The roof lid of a toy van needs a pivot, hidden and out of a child's reach. Measure x from the van's middle, in mm, positive to the right.

The pivot goes in from the left through a 2.9 mm round seat in the plastic body, from x −76.7 to −68.5. It then runs through 3.3 mm wide grooves in five body knuckles, each 3.6 thick, at x 0, ±28 and ±56, and in the lid between them. On the right it ends in a blind pocket whose end wall is at x 72.

The lid swings 100° on it, by hand and dry. A child may pull the lid with 90 N, and the pivot must not work its way out. We build 60,000 vans a year, with one pivot in each.

Steel wire, 3 mm across, is tight in the 2.9 mm seat, and the lid's 3.3 mm grooves turn freely on it. If a single section took the whole 90 N, the shear would be 90/7.1 = 13 MPa, which low-carbon C10C steel bears easily.

The rod is 148 mm long. Its left end lies at x −76.5, 0.2 mm inside the seat's mouth, and its right end at 71.5, which leaves 0.5 mm before the pocket's end wall. A knurl on the first 7.5 mm bites into the seat and keeps the rod from creeping out.

The wire is cut and pointed on a header, then knurled and zinc plated against damp. Both ends have 0.5 mm chamfers, so that the rod finds its way from groove to groove as it is pressed in.

CAD program (FreeCAD, mm):

```python
"""Hinge rod. Wire from z = 0, its left end (x -76.5 in the van), up toward the van's right.
The knurl on its first 7.5 mm is drawn plain."""

import FreeCAD as App
import Part
from FreeCAD import Vector

ROD_D = 3
ROD_L = 148

rod = Part.makeCylinder(ROD_D / 2, ROD_L)
ends = [e for e in rod.Edges if isinstance(e.Curve, Part.Circle)]
rod = rod.makeChamfer(0.5, ends)

result = rod
Part.show(result)
```
